We need the water connection through the back panel of a kitchen machine. Outside, the customer screws on a G1/2 hose with a flat washer. Inside, a solenoid valve with a G1/2 female port hangs on it.

The panel is 1.2 mm sheet with a 21.5 mm hole. A G1/2 locknut, 8 mm thick, clamps the fitting from inside. The valve's port is 12 mm deep with a 2 mm flat gasket (12 x 18.5 mm) at its bottom, which squeezes to 1.7 mm. The valve must stop on that gasket and not on the locknut, or it will leak.

Mains pressure may reach 10 bar. The hose comes on and off by hand and spanner, so the fitting mustn't turn in the panel. Drinking water inside, splashes outside. 200 a year.

The inner end's length decides whether it seals. Panel 1.2, locknut 8 and 12 - 1.7 = 10.3 mm inside the port add up to 19.5. I make it 22 mm, so 2.5 mm stay open between locknut and valve, and the valve can only stop on its gasket.

A collar, 28 mm across flats and 5 mm thick, covers the 21.5 mm hole and takes a spanner while the locknut, the valve or a hose is tightened or loosened. The hole is round, so the collar must be held each time, above all when the valve goes on or a hose comes off: both turn the fitting the way that slackens the locknut. The collar is bedded on a thin bead of silicone sealant round the hole: bare metal faces don't surely keep splashes out, and behind them the hole stands 1.55 mm open all round the relief. The locknut is tightened while the bead is wet, so that metal still meets metal and the lengths above hold. If the fitting is ever turned or taken out, it needs a new bead. Outside, the end is 17 mm long, of which 13.85 mm is G1/2 for the hose and the rest is relief.

Beside the collar both threads end in a relief, 18.4 mm across and 3.15 mm wide. On the inner side that lets the locknut run right up to the thin panel. The 13 mm bore leaves 2.7 mm of wall at the reliefs, ample for 10 bar, and flat end faces for the gaskets.

It is turned from 304 hexagon bar, so the flats come with the stock.

The part in FreeCAD (millimetres):

```python
"""Inlet nipple."""

import math
import FreeCAD as App
import Part
from FreeCAD import Vector

G12 = 20.96


def chamfered(points):
    """A turned outline (r, z): a third number at a corner is its chamfer."""
    out = []
    for k, p in enumerate(points):
        if len(p) == 2:
            out.append(tuple(p))
            continue
        for q in (points[k - 1], points[(k + 1) % len(points)]):
            f = p[2] / math.dist(p[:2], q[:2])
            out.append((p[0] + f * (q[0] - p[0]), p[1] + f * (q[1] - p[1])))
    return out


def half_section(points):
    corners = [Vector(r, 0, z) for r, z in chamfered(points)]
    return Part.Face(Part.makePolygon(corners + corners[:1]))


RELIEF_D = 18.4
RELIEF_W = 3.15
NIPPLE_OUT, NIPPLE_IN, NIPPLE_HEX, NIPPLE_COLLAR, NIPPLE_BORE = 17, 22, 28, 5, 13


def nipple_end(face, way, length):
    return [(RELIEF_D / 2, face), (RELIEF_D / 2, face + way * RELIEF_W), (G12 / 2, face + way * RELIEF_W), (G12 / 2, face + way * length, 1.3), (0, face + way * length)]


NIPPLE = [*nipple_end(0, -1, NIPPLE_IN)[::-1], *nipple_end(NIPPLE_COLLAR, 1, NIPPLE_OUT)]

hex_r = NIPPLE_HEX / 2 / math.cos(math.radians(30))
corners = [Vector(hex_r * math.cos(math.radians(60 * k)), hex_r * math.sin(math.radians(60 * k)), 0) for k in range(6)]
hexagon = Part.Face(Part.makePolygon(corners + corners[:1]))
collar = hexagon.extrude(Vector(0, 0, NIPPLE_COLLAR))  # its face at z = 0 is bedded on silicone sealant, which isn't drawn

turned = half_section(NIPPLE).revolve(Vector(0, 0, 0), Vector(0, 0, 1), 360)
bore = Part.makeCylinder(NIPPLE_BORE / 2, NIPPLE_IN + NIPPLE_COLLAR + NIPPLE_OUT + 2, Vector(0, 0, -NIPPLE_IN - 1))

result = collar.fuse(turned).cut(bore).removeSplitter()
Part.show(result)
```
